- Keeps the two flat hub plates of a spraying drone at their distance, at points between the arm seats.
- Plates: 4 mm thick, inner faces 46 mm apart, each with a 3.4 mm hole on the spacer's axis.
- An M3 x 10 button-head screw comes through each plate from outside.
- The arm seats carry the flight loads. The spacer takes the press of a hand on the upper plate, about 100 N.
- The hub is closed, but damp air reaches it.
- Eight per drone, 3,200 a year.

With only a hand's push to carry, this part is governed by its threads and its length. I turn it from 6 mm 6061-T6 bar, cut to 46 mm, and tap both ends M3. The bar's own diameter needs no turning down, and it leaves 1.5 mm of metal round each thread. At the chamfered ends the plate, with its 3.4 mm hole, bears on 12 mm² of that ring, so 100 N gives about 8 MPa.

A 10 mm screw passes 4 mm of plate and enters 6 mm. I cut 7 mm of full thread, so the screw clamps the plate before it reaches the thread's end. The core hole goes 1.5 mm deeper for the tap's lead. The middle stays solid, since drilling right through would save little weight and take longer. Both rims have a 0.4 mm chamfer, so no burr lifts the plate off the end face. Anodising protects it from the damp.

The model, in build123d:

```python
"""Hub spacer."""

import math
from functools import cache
from build123d import *

def tan(angle):
    return math.tan(math.radians(angle))


SIDES = (1, -1)
CUT = Mode.SUBTRACT
PITCH = {3: 0.5, 4: 0.7, 5: 0.8}  # ISO 261 coarse
HUB_GAP = 46
SPACER_D = 6


def face(points):
    return Face(Wire.make_polygon(points))


def turn(profile, mode=Mode.ADD, at=Location()):
    """Revolves a profile of (radius, z) about the z of at."""
    revolve(at * face([(r, 0, z) for r, z in profile]), Axis(at), mode=mode)


def drill_depth(size, depth):
    return depth + 3 * PITCH[size]


def tapped(at, along, size, depth):
    """A blind thread, the core hole under it and the drill's point."""
    core, full = (size - PITCH[size]) / 2, drill_depth(size, depth)
    turn([(0, 0), (size / 2, 0), (size / 2, depth), (core, depth), (core, full), (0, full + core / tan(59))], CUT, Location(Plane(at, z_dir=along)))


SPACER_THREAD = 7


@cache
def make_hub_spacer():
    with BuildPart() as part:
        Cylinder(SPACER_D / 2, HUB_GAP)
        chamfer(part.edges().filter_by(GeomType.CIRCLE), 0.4)
        for k in SIDES:
            tapped((0, 0, k * HUB_GAP / 2), (0, 0, -k), 3, SPACER_THREAD)
    return part.part


result = make_hub_spacer()
```
